- Seals a glass door pane against the mouth of a vacuum drying chamber.
- Datum: the cabinet's front face and the chamber's axis. The chamber is 300 x 275 mm inside, with 30 mm corners.
- Its mouth ends in a flat steel rim, 10 mm wide and 3 mm thick, whose face stands 10 mm in front of the datum. Behind the rim, the chamber's wall is 3 mm thick.
- The pane is 350 x 321 mm and floats: its face can stand 12.5 to 17.5 mm in front of the datum. Springs press it with 120 N in all, then the air with about 10 kN. The seal must hold in both states.
- Shelves 295 mm wide slide out through the mouth.
- The rim runs at up to about 150 °C. Water vapour, traces of ethanol, wiping with alcohol.
- The door opens ten times a working day. Staff change the seal by hand, without glue or tools.
- 1,200 a year.

Two very different forces must seal, so the section has two sealing faces. A thin lip stands 3 mm above the crown and bends under the springs' 120 N / 1,190 mm = 0.1 N/mm. As pressure falls, the pane settles on a flat crown 4.5 mm thick. There the air's 10 kN spreads to 10,000 / (1,130 x 10) = 0.9 MPa.

The material is silicone, post-cured for the hot rim. The ring is pressed in one piece, so no joint can leak. The mould parts at the lip's outer edge, which keeps flash off the sealing band.

It holds on as a U over the rim, with a bead hooked 3 mm behind it. Hot silicone outgrows steel: 150 mm x 0.00023 x 130 K = 4.5 mm a side, which would unhook the bead. A leg inside the chamber bears on the wall and prevents that. The leg is 2 mm thick and leaves a mouth of 296 mm for the 295 mm shelves.

The model, in CadQuery:

```python
"""Door gasket. A U over the rim. As the hot ring outgrows the steel, its inner leg bears on the wall and keeps the bead hooked behind the rim.
The lip makes the first seal; under vacuum the pane bears on the crown with 0.9 MPa."""

import cadquery as cq

CHAMBER_W = 300
CHAMBER_H = 275
CHAMBER_R = 30
WALL_T = 3
RIM = 10
RIM_W = 10
GASKET_LEG, GASKET_HOOK, GASKET_GRIP = 2, 3, 0.1  # its leg inside the wall, its bead behind the rim, and how far each side presses
GASKET_SECTION = [  # outward from the chamber's inner face, forward from the cabinet's face
    (-GASKET_LEG, 3), (-0.5, -1), (GASKET_GRIP, -1), (GASKET_GRIP, RIM), (RIM_W - GASKET_GRIP, RIM), (RIM_W - GASKET_GRIP, RIM - WALL_T),
    (RIM_W - GASKET_HOOK, RIM - WALL_T), (RIM_W - GASKET_HOOK, 5.5), (RIM_W + 1, 1), (12.5, 1),
    (12.5, 13), (15.5, 16.3), (14.2, 17.5), (10.5, 14.5), (0, 14.5), (-GASKET_LEG, 12.5),
]
PANE_CORNERS = [(1, 1, 0), (-1, 1, 90), (-1, -1, 180), (1, -1, 270)]


def section(points):
    """A closed outline; on XZ it is the (radius, z) profile of a turned piece."""
    return cq.Workplane("XZ").polyline(points).close()


half_w, half_h = CHAMBER_W / 2 - CHAMBER_R, CHAMBER_H / 2 - CHAMBER_R
outline = [(CHAMBER_R + u, v) for u, v in GASKET_SECTION]
gasket = cq.Workplane("XY")
for sx, sy, turn in PANE_CORNERS:
    centre = (sx * half_w, sy * half_h, 0)
    bend = section(outline).revolve(90, (0, 0, 0), (0, 1, 0))
    side = section(outline).extrude(2 * (half_h if sx == sy else half_w))
    for piece in (bend, side):
        gasket = gasket.union(piece.rotate((0, 0, 0), (0, 0, 1), turn).translate(centre))

result = gasket
```
